This is the rotating shaft of a ball screw that drives a small CNC carriage. Positions are from the driven end.

- 0 to 15 mm: clamp coupling, 10 mm bore.
- 15 to 29 mm: M12 x 1 locknut. 29 to 54 mm: fixed bearing support, 12 mm bore, against a shoulder at 54.
- Shoulder at 289 mm: 6000 bearing (10 mm bore, 8 mm wide), kept on by a DIN 471 circlip. Up to 15 mm is free beyond it.
- Between the shoulders: 3.175 mm balls on a 16.8 mm circle, left-hand, 5 mm lead, touching at 45 degrees with 0.002 mm play to each flank.
- Wipers of 16.1 mm bore skim the crest with 0.05 mm gap.
- The ball nut winds on over the 6000 bearing's end.
- Thrust 1.5 kN either way, 6 kN in a jam; 2,400 rpm.
- Greased; 20,000 a year; no thread rolling or grinding.

The balls need a hard track and the locknut a soft thread, so I use C45, turned and induction hardened along the groove only. With no thread roller or grinder, the groove is chased, then lapped after hardening.

The wiper gap sets the crest at 16 mm. The groove is a Gothic arch of 1.68 mm radius, slightly larger than the ball's 1.59, so each ball touches one point per flank. Its root is 13.6 mm, above both journals, so the groove runs out freely at each shoulder.

Journals and thrust shoulder are ground. Undercuts 0.2 mm deep and 2 mm wide keep the wheel out of the corners as it grinds the journals. They don't relieve the face of the thrust shoulder: the undercut's 0.4 mm corner radius ends on that face, 0.2 mm above the journal, in the wheel's way. An undercut to DIN 509 F 0.4 x 0.2 would relieve the face too, but it reaches 0.9 mm above the journal and leaves only 0.6 of the face's 1.3 mm. With the groove cut through it, that is about 16 mm² instead of 44, and a 6 kN jam would press on it with 370 MPa, about the yield point of C45, instead of 135. So I keep form E and have the wheel's edge dressed to a radius of 0.2 mm at most, and dressed again before it wears rounder. The wheel then cuts away what stands in its path and grinds the face flat down to 12.4 mm diameter; the ring that bears there needs a bore chamfer of at least 0.3 mm. At the free end a 1.3 mm chamfer reaches just below the groove root, to lead the nut on; the thrust shoulder gets only 0.5 mm and keeps its width. The circlip groove starts 8 mm from its shoulder, one bearing width. The driven end has a 60 degree centre hole for turning.

The model, in CadQuery:

```python
"""Shaft."""

from math import asin, atan, cos, degrees, pi, radians, sin, sqrt
import cadquery as cq

SCREW_D, LEAD = 16, 5
BALL_D, BALL_CIRCLE = 3.175, 16.8
LEAD_ANGLE = degrees(atan(LEAD / (pi * BALL_CIRCLE)))
ARCH_R, CONTACT, FLANK = 1.68, 45, 70  # Gothic arch: its radius, where the ball bears, where it runs out straight
BALL_PLAY = 0.002  # to each flank: 0.011 of backlash. Each nut gets it from grade 10 balls in size groups 0.002 apart
ARCH_DR, ARCH_DZ = ((ARCH_R - BALL_D / 2 - BALL_PLAY) * f(radians(CONTACT)) for f in (cos, sin))
SHAFT_L = 300
SEAT_D, SEAT_L = 10, 15  # for a clamp coupling
FIXED_D, FIXED_L = 12, 39  # h6, for a BK12 or FK12 support, whose bearings and collars cover the plain 25
FREE_D, FREE_L = 10, 11  # h6, for the 6000 bearing of a BF12 support
CLIP_D, CLIP_W, CLIP_AT = 9.6, 1.15, 8  # circlip groove to DIN 471, one bearing width from the shoulder
NECK_W, NECK_DEPTH, NECK_R, NECK_RAMP = 2, 0.2, 0.4, 0.75  # grinding undercuts to DIN 509 E at both bearing shoulders
CHAMFER, LEAD_IN = 0.5, 1.3  # the nut is wound on over the lead-in; the thrust shoulder keeps its width
CENTRE_D = 4  # 60 degree centre hole in the driven end
CENTRE_L = CENTRE_D * cos(radians(30))
THREAD_FROM, THREAD_TO = SEAT_L + FIXED_L, SHAFT_L - FREE_L


def arch(plane):
    """The ball groove's section (radius, z), drawn on the given workplane."""
    rim, flank = BALL_CIRCLE / 2 + ARCH_DR, radians(FLANK)
    tip = (rim - sqrt(ARCH_R**2 - ARCH_DZ**2), 0)
    r, z, mouth = rim - ARCH_R * cos(flank), ARCH_R * sin(flank) - ARCH_DZ, ARCH_R / sin(flank) - ARCH_DZ
    middle = (flank + asin(ARCH_DZ / ARCH_R)) / 2
    mid_r, mid_z = rim - ARCH_R * cos(middle), ARCH_R * sin(middle) - ARCH_DZ
    return (
        plane.moveTo(r, z)
        .threePointArc((mid_r, mid_z), tip)
        .threePointArc((mid_r, -mid_z), (r, -z))
        .lineTo(rim, -mouth)
        .lineTo(rim, mouth)
        .close()
    )


fixed_neck, free_neck = FIXED_D / 2 - NECK_DEPTH, FREE_D / 2 - NECK_DEPTH
shaft = (
    cq.Workplane("XZ")
    .moveTo(0, CENTRE_L)
    .lineTo(CENTRE_D / 2, 0)
    # coupling seat
    .lineTo(SEAT_D / 2 - CHAMFER, 0)
    .lineTo(SEAT_D / 2, CHAMFER)
    .lineTo(SEAT_D / 2, SEAT_L)
    # fixed bearing seat and its undercut; the wheel that grinds seat and shoulder has an edge radius of 0.2 at most
    .lineTo(FIXED_D / 2 - CHAMFER, SEAT_L)
    .lineTo(FIXED_D / 2, SEAT_L + CHAMFER)
    .lineTo(FIXED_D / 2, THREAD_FROM - NECK_W)
    .lineTo(fixed_neck, THREAD_FROM - NECK_W + NECK_RAMP)
    .lineTo(fixed_neck, THREAD_FROM - NECK_R)
    .tangentArcPoint((NECK_R, NECK_R))
    # thread
    .lineTo(SCREW_D / 2 - CHAMFER, THREAD_FROM)
    .lineTo(SCREW_D / 2, THREAD_FROM + CHAMFER)
    .lineTo(SCREW_D / 2, THREAD_TO - LEAD_IN)
    .lineTo(SCREW_D / 2 - LEAD_IN, THREAD_TO)
    # free bearing seat, its undercut and the circlip groove
    .lineTo(free_neck + NECK_R, THREAD_TO)
    .tangentArcPoint((-NECK_R, NECK_R))
    .lineTo(free_neck, THREAD_TO + NECK_W - NECK_RAMP)
    .lineTo(FREE_D / 2, THREAD_TO + NECK_W)
    .lineTo(FREE_D / 2, THREAD_TO + CLIP_AT)
    .lineTo(CLIP_D / 2, THREAD_TO + CLIP_AT)
    .lineTo(CLIP_D / 2, THREAD_TO + CLIP_AT + CLIP_W)
    .lineTo(FREE_D / 2, THREAD_TO + CLIP_AT + CLIP_W)
    .lineTo(FREE_D / 2, SHAFT_L - CHAMFER)
    .lineTo(FREE_D / 2 - CHAMFER, SHAFT_L)
    .lineTo(0, SHAFT_L)
    .close()
    .revolve(360, (0, 0, 0), (0, 1, 0))
)

# one turn of the groove, its section square to the balls' way
path = cq.Wire.makeHelix(LEAD, LEAD, BALL_CIRCLE / 2, lefthand=True)
turn = arch(cq.Workplane("XZ").transformed(rotate=(-LEAD_ANGLE, 0, 0))).sweep(path, isFrenet=True)
groove = cq.Workplane("XY").newObject(
    [turn.val().moved(cq.Location((0, 0, z))) for z in range(THREAD_TO, THREAD_FROM - 2 * LEAD, -LEAD)]
)

result = shaft.cut(groove)
```
